Inside a crawler's dry hull an idler gear passes drive to the last wheel, and this piece is the fixed axle that it turns on. It is held in a 7 mm hole through an aluminium cheek 7 mm thick. From the cheek's outer face, the gear's plain bush occupies the next 7.5 mm, with a bore of 8 mm and a 15 mm flange against the cheek; the gear must not wander off. The hull's wall is 13 mm from the cheek's face.

At worst the gear takes 160 N from each of its two neighbours, both in the same direction, centred 4 mm from the cheek, at under 30 rpm. We need 40 a year.

The two tooth forces add up to 320 N on a pin held at one end. At the cheek's face that bends it with 320 × 4 = 1,280 N mm, or 39 MPa in the 6.97 mm shank, so 42CrMo4 has ample strength. The bush sees 320 / (8 × 7.5) = 5.3 MPa.

The shank is 0.03 mm under its hole, which leaves room for retaining compound. The running part is 7.97 mm, and the small step between the two seats on the cheek and sets the depth. A head of 12 × 1.5 mm keeps the gear on. It leaves the bush 0.2 mm of end play and ends 3.8 mm short of the hull's wall. With the head made in one piece there is no circlip to fit in that narrow space. The pin is turned from bar in one go.

The model, in FreeCAD:

```python
"""Idler pin. The shank's end lies on z = 0, at the cheek's inner face; the cheek's outer face is at z = 7, and the head is at the top."""

import FreeCAD as App
import Part
from FreeCAD import Vector

LEAD_IN = 0.3
SPIGOT_PLAY = 0.03
BOND = 0.03
IDLER_CHEEK = (44, 51)
IDLER_BUSH, IDLER_PIN_L, IDLER_SHANK, IDLER_HEAD_D, IDLER_HEAD_T = (8, 10, 7.5, 15), 14.7, 7, 12, 1.5


def outline(*corners):
    """Half section of a turned piece. A corner is (diameter, z) or (diameter, z, chamfer)."""
    points, out = [Vector(c[0] / 2, 0, c[1]) for c in corners], []
    for k, (p, c) in enumerate(zip(points, corners)):
        near = (points[k - 1], points[(k + 1) % len(points)])
        out += [p + (q - p).normalize() * c[2] for q in near] if len(c) > 2 else [p]
    return Part.Face(Part.makePolygon(out + out[:1]))


grip, shank, d, top = IDLER_CHEEK[1] - IDLER_CHEEK[0], IDLER_SHANK - BOND, IDLER_BUSH[0] - SPIGOT_PLAY, IDLER_PIN_L + IDLER_HEAD_T
half = outline((0, 0), (shank, 0, LEAD_IN), (shank, grip), (d, grip), (d, IDLER_PIN_L), (IDLER_HEAD_D, IDLER_PIN_L), (IDLER_HEAD_D, top, LEAD_IN), (0, top))
pin = half.revolve(Vector(0, 0, 0), Vector(0, 0, 1), 360)

result = pin
Part.show(result)
```
